This is the outer part of a folding arm on a spraying drone. It carries a rotor. Leads run inside it, and in a rear arm a hose too. Datum: the upright fold pin, with x outward along the arm, +y the side to which it folds, z up.

- Hinge sleeve: bore 44.6 mm, from a shoulder at x 30 to x 74. A 4 mm dowel enters from +y at x 36.
- Motor mount: bore 44.6 mm, x 397 to 467, rolled so that its cross holes rise 3° toward +y. M6 bolts pass through at x 405 and 459; M4 screw tips enter at x 421 and 443.
- Controller: a 21.6 mm socket sleeve enters from above at x 265.
- Arm clip: a 4 mm rivet from below at x 208.
- Hose and lead leave below at x 381 through a grommet for a 22 mm hole.
- Load: 290 N upward at x 432, and 14.5 N m of rotor torque.
- Rain and crop chemicals.
- 6,000 a year.

The two sleeves fix the outside at just under 44.6 mm. Stock 1¾ inch tube, 44.45 mm, leaves 0.15 mm on the diameter for adhesive or clamping, so the outside needs no machining.

Bending is greatest where the hinge sleeve ends: 290 N × 358 mm = 104 N m. A 1.2 mm wall has a section modulus of 1.72 cm³, so the stress is 60 MPa against about 276 MPa for 6061-T6. The 22 mm controller hole lies in the most stressed fibre and leaves about 0.6 of that modulus. The moment there is only 48 N m, or 47 MPa before the local peak at the hole's edge.

The tube is sawn 436 mm long, from the shoulder to 1 mm inside the mount's outer face. One jig places all the holes, since the dowel and the 3° cross holes together set the rotor's lean. Anodising protects it from the chemicals.

The part in build123d (millimetres):

```python
"""Outer tube A."""

import math
from typing import NamedTuple
from build123d import *

CLEAR = {2.5: 2.9, 3: 3.4, 4: 4.5, 5: 5.5, 6: 6.6, 8: 9}  # clearance holes
UP, DOWN = (0, 0, 1), (0, 0, -1)
BOTH = (1, -1)
CUT = Mode.SUBTRACT
ARM_REACH = 432  # fold pin to rotor axis
TUBE_D, TUBE_WALL = 44.45, 1.2
KNUCKLE_SEAT = 30
DOWEL = 4
KNUCKLE_DOWEL = 36
MOUNT_ROLL = 3
MOUNT_LENGTH = 70
MOUNT_BOLT, MOUNT_SCREW = 27, 11
CLIP_X = 208
RIVET_HOLE = 4.1
HOSE_HOLE_X = ARM_REACH - 51
HOSE_HOLE_D = 22
ESC_X = ARM_REACH - 143
ESC_INLET_X = -24
ESC_INLET_D = 22


def outline(points, plane=Plane.XY):
    """A flat face through corners (x, y) or (x, y, radius)."""
    corners, turns = [Vector(p[0], p[1]) for p in points], []
    for k, p in enumerate(points):
        here = corners[k]
        back, on = (corners[k - 1] - here).normalized(), (corners[(k + 1) % len(points)] - here).normalized()
        radius, half = p[2] if len(p) > 2 else 0, math.radians(back.get_angle(on)) / 2
        reach = radius / math.tan(half)
        turns.append((here + back * reach, here + (back + on).normalized() * (radius / math.sin(half) - radius), here + on * reach) if radius else (here,))
    edges = []
    for turn, following in zip(turns, turns[1:] + turns[:1]):
        if len(turn) > 1:
            edges.append(Edge.make_three_point_arc(*turn))
        if (following[0] - turn[-1]).length > 1e-5:
            edges.append(Edge.make_line(turn[-1], following[0]))
    face = Face(Wire(edges))
    return plane * (face if face.normal_at().Z > 0 else -face)


def polar(radius, angle):
    return radius * math.cos(math.radians(angle)), radius * math.sin(math.radians(angle))


class Drilling(NamedTuple):
    """A machined hole. depth is that of the full diameter; tap and thread are the size and depth of its thread; lead is the chamfer at its mouth."""

    at: tuple
    along: tuple
    d: float
    depth: float
    tap: float = 0
    thread: float = 0
    flat: bool = False
    reamed: bool = False
    lead: float = 0


def drillings(holes):
    """What drills and taps take away."""
    taken = []
    for h in holes:
        point = 0 if h.flat or h.reamed else h.d / 2 / math.tan(math.radians(59))
        steps = [(h.tap / 2, 0), (h.tap / 2, h.thread), (h.d / 2, h.thread)] if h.tap else [(h.d / 2 + h.lead, 0), (h.d / 2, h.lead)] if h.lead else [(h.d / 2, 0)]
        section = outline([(0, 0), *steps, (h.d / 2, h.depth), (0, h.depth + point)], Plane.XZ)
        taken.append(Plane(h.at, z_dir=h.along) * Solid.revolve(section, 360, Axis.Z))
    return taken


def dowel_hole(x, r, d, hand=1):
    """In the wall toward which the arm folds."""
    return Drilling((x, hand * r, 0), (0, -hand, 0), d, 7, reamed=True)


def outer_tube_holes(hand):
    """hand: 1 where the arm folds anticlockwise, seen from above. The mount's holes are rolled with it."""
    r, across = TUBE_D / 2, (0, *polar(1, hand * MOUNT_ROLL))
    side = lambda x: (ARM_REACH + x, -r * across[1], -r * across[2])
    return [
        Drilling((ESC_X + ESC_INLET_X, 0, r), DOWN, ESC_INLET_D, 8),
        Drilling((HOSE_HOLE_X, 0, -r), UP, HOSE_HOLE_D, 8),
        Drilling((CLIP_X, 0, -r), UP, RIVET_HOLE, 4),
        dowel_hole(KNUCKLE_DOWEL, r, DOWEL, hand),
        *(Drilling(side(k * x), across, d, TUBE_D + 1) for x, d in ((MOUNT_BOLT, 6.2), (MOUNT_SCREW, CLEAR[4])) for k in BOTH),
    ]


hand = 1

with BuildPart() as tube:
    with BuildSketch(Plane.YZ.offset(KNUCKLE_SEAT)):
        Circle(TUBE_D / 2)
        Circle(TUBE_D / 2 - TUBE_WALL, mode=CUT)
    extrude(amount=ARM_REACH + MOUNT_LENGTH / 2 - 1 - KNUCKLE_SEAT)
    add(drillings(outer_tube_holes(hand)), mode=CUT)

result = tube.part
```
